- Job: the dry housing of a propulsion motor beside the hull of a small underwater vehicle, at 150 m (1.5 MPa outside) in sea water.
- Datum: the joint with the tail nut behind it; positive is aft.
- Tail nut: 34 mm outside; 31 mm seal bore from 1.4 to 5.5, after a lead-in from 31.9 mm at 0.2, where the nut starts; M30 x 1 thread to 14.5; O-ring 28 x 1.5. Its shoulder at +19.4 clamps what lies in the pod's mouth.
- Motor: 26 mm across, from -44 to +13, with solder tags to -50. It sheds 10 W, mostly at its front.
- In the mouth: a 26.93 mm plate from +13 to +16, then a 26.95 mm flange to +19.4. A 1.5 mm pin stands out of the flange to radius 14.3 at +17.7, opposite the strut, and takes 0.067 N m.
- Support: a 20 mm strut, welded to the pod's side at -50. Two wires leave through its 8 mm seat, and need slack to let the motor out.
- Quantity: 120 a year.

The pod must seal, cool the motor and survive welding. I turn it from 6061 bar, which conducts well and welds to the strut.

From -4 to +13 the bore is 26.1 mm, so heat-sink paste joins the motor's front to the wall. Further forward it opens to 29.5 mm. The wall under the strut's seam then stands 1.75 mm clear of the motor, and the close fits lie 36 mm from the seam. That lets me finish the pod before welding.

The thinnest wall under pressure, 1.3 mm beneath the O-ring's groove, sees 1.5 x 14.35 / 1.3 = 17 MPa. A round nose ends the pod at -81, and the room inside it takes the loop of wire. The leads leave by a 9 mm side hole.

At the mouth a 27 mm counterbore gives plate and flange a shoulder. A 1.7 mm notch there takes the pin; it lies inside the seal. The O-ring's groove has a 28.7 mm root, which squeezes the 1.5 mm cord by 23% in the 31 mm bore.

CAD program (build123d, mm):

```python
"""Side pod."""

from build123d import *

EDGE = 0.5
BUNG_SEAT = 8
THRUSTER_Y = -40
POD_D, POD_NOSE = 34, -64
POD_THREAD, POD_THREAD_END, POD_MOUTH = 30, 13, 19  # M30 x 1
POD_SEAL_D = 31
POD_LAND = 5.5
POD_GROOVE = (28.7, 2, 2)  # O-ring 28 x 1.5
POD_RELIEF = (28.7, POD_LAND, 1.6)
POD_BORE, POD_BORE_END, PLATE_SEAT = 26.1, -4, 27  # the motor's front lies in heat-sink paste, 36 from the strut's seam
POD_CHAMBER = 29.5
POD_CHAMBER_END = -67
POD_ROOM, POD_FLOOR, POD_WELL, POD_WELL_FLOOR = 25, -70, 20, -75
STRUT_Y = 10
MOTOR_FACE = 13
KEY_D = 1.5
KEY_L = 4
KEY_PLAY = 0.2
KEY_Z = 17.7
SLIDE = 0.05  # play of a sliding fit, off the shaft
CUT = Mode.SUBTRACT


def outline(points, plane=Plane.XY):
    """A closed figure. A third number is the radius of the arc to that point, positive anticlockwise."""
    with BuildSketch(plane) as figure:
        with BuildLine():
            for a, b in zip(points, [*points[1:], points[0]]):
                if len(b) > 2:
                    RadiusArc(a[:2], b[:2], -b[2])
                else:
                    Line(a[:2], b)
        make_face()
    return figure.sketch


def backwards(points):
    """The same open path from its other end."""
    turned = points[::-1]
    return [(*p[:2], -q[2]) if len(q) > 2 else p[:2] for p, q in zip(turned, [(), *turned])]


def half_section(outside, inside=()):
    """The section of a turned piece from its two profiles (radius, z), both with z rising."""
    return outline([*outside, *backwards(list(inside))], Plane.XZ)


def groove(root, start, width):
    """The section of an outside groove."""
    return half_section([(root / 2 + 5, start), (root / 2 + 5, start + width)], [(root / 2, start), (root / 2, start + width)])


def disc(d, plane=Plane.XY, at=((0, 0),), bore=0):
    """Circles or rings on a plane."""
    with BuildSketch(plane) as figure:
        with Locations(*at):
            Circle(d / 2)
            if bore:
                Circle(bore / 2, mode=CUT)
    return figure.sketch


def patch(u0, u1, v0, v1, plane=Plane.XY):
    """A rectangle by its edges."""
    with BuildSketch(plane) as figure:
        with Locations(((u0 + u1) / 2, (v0 + v1) / 2)):
            Rectangle(abs(u1 - u0), abs(v1 - v0))
    return figure.sketch


def at_z(z):
    return Plane.XY.offset(z)


POD_LAND_R = POD_SEAL_D / 2 - SLIDE
POD_SPIGOT = [(POD_D / 2, 0), (POD_LAND_R, 0), (POD_LAND_R, POD_LAND - EDGE), (POD_THREAD / 2, POD_LAND), (POD_THREAD / 2, POD_THREAD_END - 0.65),
              (POD_RELIEF[0] / 2, POD_THREAD_END), (POD_RELIEF[0] / 2, POD_MOUTH)]
POD_BOTTOM = [(0, POD_WELL_FLOOR), (POD_WELL / 2, POD_WELL_FLOOR), (POD_WELL / 2, POD_FLOOR), (POD_ROOM / 2, POD_FLOOR),
              (POD_ROOM / 2, POD_CHAMBER_END), (POD_CHAMBER / 2, POD_CHAMBER_END)]
POD_INSIDE = [(POD_CHAMBER / 2, POD_BORE_END), (POD_BORE / 2, POD_BORE_END), (POD_BORE / 2, MOTOR_FACE), (PLATE_SEAT / 2, MOTOR_FACE),
              (PLATE_SEAT / 2, POD_MOUTH - EDGE), (PLATE_SEAT / 2 + 0.3, POD_MOUTH)]
SIDE_NOSE = [(0, POD_NOSE - POD_D / 2), (POD_D / 2, POD_NOSE, POD_D / 2)]
STRUT_Z = THRUSTER_Y - STRUT_Y
BUNG_WAY, NOTCH_W = BUNG_SEAT + 1, KEY_D + KEY_PLAY
NOTCH_FLOOR = KEY_Z - NOTCH_W / 2
nose = SIDE_NOSE
deeper = 0
way_z = STRUT_Z

with BuildPart() as pod:
    revolve(half_section(nose + POD_SPIGOT, [(r, z - deeper) for r, z in POD_BOTTOM] + POD_INSIDE), Axis.Z)
    revolve(groove(*POD_GROOVE), Axis.Z, mode=CUT)
    revolve(groove(*POD_RELIEF), Axis.Z, mode=CUT)
    extrude(disc(BUNG_WAY, Plane.YZ, [(0, way_z)]), -POD_D, mode=CUT)
    extrude(patch(0, POD_D, -NOTCH_W / 2, NOTCH_W / 2, at_z(NOTCH_FLOOR)), KEY_L, mode=CUT)

result = pod.part
```
